- Upper half of a quick coupling between a robot arm and a gripper. It stays on the arm. Datum: the joint face and the coupling's axis.
- Arm side: four screws on Ø50 or Ø40 (M6) or Ø31.5 (M5), with a dowel of 6, 6 or 5 mm on the same circle midway between two screws. A loose centring boss enters from this side with a stub Ø19.96 × 2.5 mm.
- Gripper side: a Ø65 disc meets the joint face. Its central spigot is Ø19.95 and 13.3 mm long, with a 90° conical seat in its side, centred 7.5 mm above the joint face, for an M8 cone-point screw.
- Opposite that seat, the disc has a Ø4.2 hole at radius 27 for orientation.
- Nothing may stand proud of the joint face except for orientation.
- 200 N hangs from it. Wet hall, washed daily.
- 500 a year.

Spigot and stub together take 15.8 mm of a common socket, so the body is 16 mm high with a Ø20 bore through it. The outside matches the Ø65 disc. It is turned from 6061-T6 bar, then milled and drilled.

Four radial slots, 6.6 mm wide from radius 15.75 to 25, serve all three screw circles; three dowel holes go with them. Wider slots, 8.5 mm deep, sink an M6 head and washer (7.6 mm) below the joint face. They leave 1 mm of wall to the socket and 1.25 mm to the rim. On the Ø31.5 circle they have room for only Ø9.5 around an M5 screw, so it takes a small Ø9 washer, not the usual Ø10.

The M8 side hole lies 8 mm above the joint face, 0.5 mm higher than the spigot's seat, so the cone pulls the faces together. At 4 N m it pushes sideways with about 4/(0.2 × 0.008) = 2,500 N. With friction of 0.2 on the cone's 45° flank and on the socket's wall, that draws the faces together with about 2,500 × (0.8/1.2 − 0.2) = 1,170 N, far above the 200 N load. Opposite it, a blind Ø4 hole, 6 mm deep at radius 27, takes a pressed pin that allows one orientation.

The model, in FreeCAD:

```python
"""Robot half."""

import math
import FreeCAD as App
import Part
from FreeCAD import Vector


def polar(radius, angle):
    return radius * math.cos(math.radians(angle)), radius * math.sin(math.radians(angle))


EDGE = 0.3  # broken edges and small lead-ins
LEAD = 0.5  # lead-in of spigots and bores
COUPLING_D = 65
ROBOT_HALF_H = 16
SOCKET_D = 20
SIDE_SCREW_D = 8
SIDE_SCREW_Z = 8
SIDE_SCREW_SINK = 8.8
CLOCK_D = 4
CLOCK_R = 27
CLOCK_IN = 6
BOLT_R, BOLT_R_LEAST, BOLT_SLOT_W = 25, 15.75, 6.6
HEAD_SLOT_W, HEAD_SLOT_IN, HEAD_SLOT_DEEP = 12.5, 17.25, 8.5
PIN_HOLES = [(6, BOLT_R, 0, 5), (6, 20, 90, 4), (5, BOLT_R_LEAST, 180, 4)]  # H7 diameter, radius, angle, depth


def circles(shape, radius):
    return [e for e in shape.Edges if isinstance(e.Curve, Part.Circle) and abs(e.Curve.Radius - radius) < 1e-6]


def radial_slot(inner, outer, width, depth):
    """Slot along +x, with its end centres at inner and outer."""
    r = width / 2
    a, b = Vector(inner, -r, 0), Vector(outer, -r, 0)
    c, d = Vector(outer, r, 0), Vector(inner, r, 0)
    wire = Part.Wire([
        Part.LineSegment(a, b).toShape(),
        Part.Arc(b, Vector(outer + r, 0, 0), c).toShape(),
        Part.LineSegment(c, d).toShape(),
        Part.Arc(d, Vector(inner - r, 0, 0), a).toShape(),
    ])
    return Part.Face(wire).extrude(Vector(0, 0, depth))


def cut_countersunk(shape, point, direction, radius, sink_radius, depth):
    """Cut a hole with a 90 degree countersink, from point along direction."""
    hole = Part.makeCylinder(radius, depth, point, direction)
    sink = Part.makeCone(sink_radius, radius, sink_radius - radius, point, direction)
    return shape.cut(hole).cut(sink)


half = Part.makeCylinder(COUPLING_D / 2, ROBOT_HALF_H)
half = half.makeChamfer(EDGE, circles(half, COUPLING_D / 2))
half = half.cut(Part.makeCylinder(SOCKET_D / 2, ROBOT_HALF_H))
half = half.makeChamfer(LEAD, circles(half, SOCKET_D / 2))

for inner, width, depth in ((BOLT_R_LEAST, BOLT_SLOT_W, ROBOT_HALF_H), (HEAD_SLOT_IN, HEAD_SLOT_W, HEAD_SLOT_DEEP)):
    slot = radial_slot(inner, BOLT_R, width, depth)
    for i in range(4):
        half = half.cut(slot.rotated(Vector(0, 0, 0), Vector(0, 0, 1), 45 + 90 * i))

for d, radius, angle, depth in PIN_HOLES:
    half = cut_countersunk(half, Vector(*polar(radius, angle), ROBOT_HALF_H), Vector(0, 0, -1),
                           d / 2, d / 2 + EDGE, depth)
half = cut_countersunk(half, Vector(0, CLOCK_R, 0), Vector(0, 0, 1),
                       CLOCK_D / 2, CLOCK_D / 2 + EDGE, CLOCK_IN)
half = cut_countersunk(half, Vector(0, -COUPLING_D / 2, SIDE_SCREW_Z), Vector(0, 1, 0),
                       SIDE_SCREW_D / 2, SIDE_SCREW_SINK / 2, COUPLING_D / 2)

result = half
Part.show(result)
```
